For long sheets our vacuum lifter gets an extra suction pad on a removable arm at the operator's left. The arm continues the frame's top bar, which ends in a 50 mm square face.

All lengths count from the pad's axis. The bar's end is 201 mm to the right. A 40 mm square steel spigot projects from the bar into the arm for 100 mm and stays fixed in the arm; it must lie flat against the arm's inner rear wall. The pad is 305 mm across, and the arm must not show beyond it.

The pad's guide, 27.8 mm across, enters from the rear by 36 mm. A vertical shoulder screw with an 8 mm shank crosses it 13 mm from the rear face. Its head sits on the arm's top, and its M6 thread lies 42.6 to 51 mm below, where the arm must hold it.

The pad's load is 745 N downward. No liquid may stay trapped inside the arm. 60 a year.

Tube suits an arm that must swallow both a spigot and a pad guide. I use 50 x 50 x 4 mm in S355, which matches the bar's end face. Bending at the joint is 745 N x 201 mm = 150 N m, or 15 MPa on 9.8 cm³.

The 4 mm wall is needed for the shoulder screw. Its M6 thread is cut in the bottom wall, 46 to 50 mm under the head, which gives four turns.

The arm is 347 mm long and runs 146 mm past the pad's axis, so a thin end plug still hides behind the pad's 152.5 mm radius.

Two 14 mm holes in the rear wall, 30 and 75 mm from the joint, let the spigot be plug welded where it lies against that wall. A 28 mm hole takes the pad's guide. Two 8 mm holes underneath, 40 mm either side of the pad, drain the tube. The shoulder screw's holes are cut after welding.

The model, in CadQuery:

```python
"""Left arm."""

import cadquery as cq

PAD_PITCH = 530
ARM_REACH = 381
PAD_X = PAD_PITCH / 2
OUTER_X = PAD_X + ARM_REACH
TUBE, TUBE_R = 50, 6
TUBE_WALL = 4  # stock 50 x 50 x 4, laid with its seam in the front wall
BACK = 50  # depth of the tubes' pad side
MID = BACK + TUBE / 2
BAR_HALF = 445
ARM_END = 792
PLUG_WELD_D, PLUG_WELDS = 14, (30, 75)  # from the arm's root
DRAIN_X, DRAIN_D = 40, 8  # two holes under each arm, to either side of its pad
SLEEVE_HOLE = 28
CROSS_PIN_HOLE = 8.2
CROSS_PIN_DEPTH = 63
SIDES = (-1, 1)

ARM_SPAN = (OUTER_X - ARM_END, OUTER_X - BAR_HALF)  # from its pad's axis


def square_tube(start, end, size=TUBE, wall=TUBE_WALL, radius=TUBE_R):
    plane = cq.Workplane("YZ", origin=(start, 0, 0))
    bore = size - 2 * wall
    outside = plane.rect(size, size).extrude(end - start).edges("|X").fillet(radius)
    inside = plane.rect(bore, bore).extrude(end - start).edges("|X").fillet(radius - wall)
    return outside.cut(inside)


def make_arm():
    back = cq.Workplane("XY", origin=(0, 0, -TUBE / 2))
    sleeve_hole = back.circle(SLEEVE_HOLE / 2).extrude(TUBE_WALL + 1)
    plug_welds = (
        back.pushPoints([(ARM_SPAN[1] - x, 0) for x in PLUG_WELDS])
        .circle(PLUG_WELD_D / 2)
        .extrude(TUBE_WALL + 1)
    )
    drains = (
        cq.Workplane("XZ", origin=(0, -TUBE / 2, 0))
        .pushPoints([(side * DRAIN_X, 0) for side in SIDES])
        .circle(DRAIN_D / 2)
        .extrude(-(TUBE_WALL + 1))
    )

    # A pad's cross pin passes the top wall and the sleeve, and screws into the bottom wall.
    top = cq.Workplane("XZ", origin=(0, TUBE / 2, CROSS_PIN_DEPTH - MID))
    pin_hole = top.circle(CROSS_PIN_HOLE / 2).extrude(TUBE_WALL + 1)
    pin_thread = top.circle(6 / 2).extrude(TUBE)

    return (
        square_tube(*ARM_SPAN)
        .cut(sleeve_hole)
        .cut(plug_welds)
        .cut(drains)
        .cut(pin_hole)
        .cut(pin_thread)
    )


result = make_arm()
```
